One part ties five finger drives to the wrist of a robot's right hand. x runs from the tool face to the fingers, y to the thumb side, z to the back.

1. The drives' top faces lie at z 2.5. Each finger's drive has two M2 threads 13 mm behind its knuckle, 4 mm to each side. Knuckles (x, y, splay): 125, 28.5, 3°; 128, 9.5, 0°; 125, −9.5, −3°; 119.5, −28.5, −7.5°. Stay 9 mm behind them, and 16 mm behind them below z 2.5, where the drives' bodies are.
2. Thumb drive: M2 threads at x 51 and 59, y 15. Stay below y 18.5 beside it. Under z 2.5 its body takes up x 46 to 64 from y 12 outward.
3. Wrist lug: flat at z −2.5, x 26.5 to 42.5; M2.5 threads at x 31 and 38.5, y ±9. A cable rises at x 35, y 0.
4. Motors lie below z −6. Their leads rise to a 54 × 36 mm board above z 7.5, centred at x 73. Two M2 screws hold the board to this part, at x 49.5, y 7 and x 96.5, y 0.
5. Load: 10 N upward on each of four fingertips, x 197.
6. 50 a year.
7. Two 2.2 mm tapping screws that join the hand's shells pass through this part, at x 38, y −19 and x 104, y 0.5.

The fingertips bend this part like a long cantilever, so depth matters most. The drives hang from a deck 3 mm thick, z 2.5 to 5.5. Between deck and motors there is room for a keel down to z −2.5, level with the wrist's flat. Together they are 8 mm deep, about 19 times as stiff as a 3 mm strip of equal width.

The keel is 13 mm wide at its narrowest, near x 70. There the four fingertips' 40 N has a lever of 127 mm: 5.1 N m over 13 × 8² / 6 = 139 mm³ gives 37 MPa. It widens at the lug for the screws, and ends in a cross bar behind the finger drives that gathers their loads.

A window of 25 × 20 mm on one side of the keel, and a notch 25 mm long on the thumb's side, let the motors' leads up to the board, and a slot over the lug passes the wrist's cable. At 50 a year I mill it from 7075 plate. Countersunk screws keep the top flat under the board.

The part in FreeCAD (millimetres):

```python
"""Palm frame right. A deck for the five seats on a deep keel, which carries the fingers' load to the wrist."""

import math
import FreeCAD as App
import Part
from FreeCAD import Vector

PITCH = {2: 0.4, 2.5: 0.45, 3: 0.5, 4: 0.7, 5: 0.8}
CLEARANCE = {2: 2.3, 2.5: 2.8, 3: 3.4, 4: 4.5, 5: 5.5}
SUNK_HEAD = 2.24  # times the thread
SEAT_TOP = 4.5
POCKET_BACK = -9.5
SEAT_SCREWS = ((-13, -4), (-13, 4))
BONE_HALF = 6
CUTTER_R = 1.6
BUSH_L = {"Knuckle": 3, "Finger": 2.5}
SIDE_PLAY = 0.05
SEAT_HALF = BONE_HALF + SIDE_PLAY + BUSH_L["Knuckle"]
KNUCKLE_Z = -2
FRAME_T = 3
DECK_HALF = 7.2
FRAME_Z = KNUCKLE_Z + SEAT_TOP
KEEL_Z, KEEL_HALF = -2.5, 6.5  # underside and half width of the frame's keel, which lies on the wrist's lug
FRAME_WINDOW, WINDOW_END, FRAME_CORNER = (25, 20), 95, 4  # for the motors' leads, on each side of the keel
FINGERS = {"index": (125, 28.5, 3), "middle": (128, 9.5, 0), "ring": (125, -9.5, -3), "little": (119.5, -28.5, -7.5)}  # knuckle x, y and splay
THUMB_AXIS = (55, 28)
LUG_SCREWS = [(x, y) for x in (31, 38.5) for y in (-9, 9)]
SHELL_SCREWS = ((38, -19), (104, 0.5), (33, 18.8))
HAND_BOARD_X = 73
HAND_BOARD_SCREWS = ((-23.5, 7), (23.5, 0))
DOWN = Vector(0, 0, -1)


def hole(at, d, depth):
    """A drilled hole, down from a point on the top."""
    return Part.makeCylinder(d / 2, depth + 0.3, at - DOWN * 0.3, DOWN)


def tapped(at, thread, depth):
    pitch = PITCH[thread]
    d, drilled = thread - pitch, depth + 2 * pitch
    point = Part.makeCone(d / 2, 0, 0.3 * d, at + DOWN * drilled, DOWN)
    return hole(at, thread, depth).multiFuse([hole(at, d, drilled), point])


def sunk(at, thread, depth):
    d = CLEARANCE[thread]
    mouth = SUNK_HEAD * thread / 2 + 1.3
    return hole(at, d, depth).fuse(Part.makeCone(mouth, d / 2, mouth - d / 2, at - DOWN * 1.3, DOWN))


def outline(corners, r, sharp=()):
    """A face with these corners, counterclockwise. A cutter leaves the inside corners round, except the sharp ones."""
    points = [Vector(x, y, 0) for x, y in corners]
    turns = []
    for before, p, after in zip(points[-1:] + points[:-1], points, points[1:] + points[:1]):
        a, b = (before - p).normalize(), (after - p).normalize()
        if a.cross(b).z > 0 and (p.x, p.y) not in sharp:
            half = a.getAngle(b) / 2
            reach = r / math.tan(half)
            middle = p + (a + b).normalize() * (r / math.sin(half) - r)
            turns.append((p + a * reach, middle, p + b * reach))
        else:
            turns.append((p,))
    edges = []
    for turn, following in zip(turns, turns[1:] + turns[:1]):
        if len(turn) == 3:
            edges.append(Part.Arc(*turn).toShape())
        edges.append(Part.LineSegment(turn[-1], following[0]).toShape())
    return Part.Face(Part.Wire(edges))


def slot(x, length, width):
    """A slot along x, centred on (x, 0)."""
    r = width / 2
    back, front = x - length / 2 + r, x + length / 2 - r
    return Part.Face(Part.Wire([
        Part.LineSegment(Vector(back, -r, 0), Vector(front, -r, 0)).toShape(),
        Part.Arc(Vector(front, -r, 0), Vector(front + r, 0, 0), Vector(front, r, 0)).toShape(),
        Part.LineSegment(Vector(front, r, 0), Vector(back, r, 0)).toShape(),
        Part.Arc(Vector(back, r, 0), Vector(back - r, 0, 0), Vector(back, -r, 0)).toShape(),
    ]))


def knuckle(finger, hand):
    x, y, splay = FINGERS[finger]
    return App.Placement(Vector(x, hand * y, KNUCKLE_Z), App.Rotation(Vector(0, 0, 1), hand * splay))


def thumb_root(hand):
    return App.Placement(Vector(THUMB_AXIS[0], hand * THUMB_AXIS[1], KNUCKLE_Z), App.Rotation(Vector(0, 0, 1), hand * 90))


def seat_places(hand):
    return [*[knuckle(f, hand) for f in FINGERS], thumb_root(hand)]


def knuckle_line(x, hand, half=SEAT_HALF, outer=SEAT_HALF):
    """Across the four seats, x ahead of their knuckles, from the index finger to the little one."""
    spans = ((outer, -half), (half, -half), (half, -half), (half, -outer))
    points = [knuckle(f, hand).multVec(Vector(x, hand * y, 0)) for f, span in zip(FINGERS, spans) for y in span]
    return [(p.x, p.y) for p in points]


def board_screw_points():
    return [(HAND_BOARD_X + x, y) for x, y in HAND_BOARD_SCREWS]


def shell_screw_points(hand):
    return [(x, hand * y) for x, y in SHELL_SCREWS]


def palm_frame_holes(hand):
    top = FRAME_Z + FRAME_T
    return [*[sunk(place.multVec(Vector(x, y, SEAT_TOP + FRAME_T)), 2, FRAME_T + 1) for place in seat_places(hand) for x, y in SEAT_SCREWS],
            *[sunk(Vector(x, y, top), 2.5, top - KEEL_Z + 1) for x, y in LUG_SCREWS],
            *[hole(Vector(x, y, top), 2.6, top - (KEEL_Z if abs(y) < KEEL_HALF else FRAME_Z) + 1) for x, y in shell_screw_points(hand)[:-1]],
            *[tapped(Vector(x, y, top), 2, 4) for x, y in board_screw_points()]]


def frame_keel(hand):
    """From the lug past the thumb's seat to a cross bar close behind the fingers' seats."""
    bar = [(WINDOW_END, 32), (108, 32), (108.5, 20), (111.5, 15), (111.5, 5), (108.5, 0), (108, -12), (104, -18), (102, -32), (WINDOW_END, -32)]
    corners = [(27, 14), (41, 14), (46, KEEL_HALF), (WINDOW_END, KEEL_HALF), *bar, (WINDOW_END, -KEEL_HALF), (70, -KEEL_HALF), (48, -14), (27, -14)]
    keel = outline([(x, hand * y) for x, y in corners[::-hand]], FRAME_CORNER, sharp=[(108.5, hand * 20)])
    return keel.translated(Vector(0, 0, KEEL_Z))


hand = 1

notch = THUMB_AXIS[1] + POCKET_BACK - 0.7
thumb_side = [(27, 14), (43, 14), (47.5, notch), (WINDOW_END, notch), (WINDOW_END, 33)]
other_side = [(76, -30), (66, -29), (60, -22.5), (35.5, -21.4), (30, -14), (27, -14)]
corners = [*[(x, hand * y) for x, y in thumb_side], *knuckle_line(POCKET_BACK, hand, outer=DECK_HALF), *[(x, hand * y) for x, y in other_side]]
length, width = FRAME_WINDOW
height = FRAME_Z + FRAME_T - KEEL_Z

deck = outline(corners[::-hand], CUTTER_R).translated(Vector(0, 0, FRAME_Z)).extrude(Vector(0, 0, FRAME_T))
keel = frame_keel(hand).extrude(Vector(0, 0, FRAME_Z - KEEL_Z))
frame = deck.fuse(keel).removeSplitter()

openings = [slot(31, 22, 7.5).translated(Vector(0, 0, KEEL_Z)).extrude(Vector(0, 0, height))]
for y in (KEEL_HALF, -KEEL_HALF - width):
    window = Part.makeBox(length, width, height, Vector(WINDOW_END - length, y, KEEL_Z))
    openings.append(window.makeFillet(FRAME_CORNER, [e for e in window.Edges if e.BoundBox.ZLength > height / 2]))
frame = frame.cut(openings).removeSplitter()
frame = frame.cut(palm_frame_holes(hand)).removeSplitter()

result = frame
Part.show(result)
```
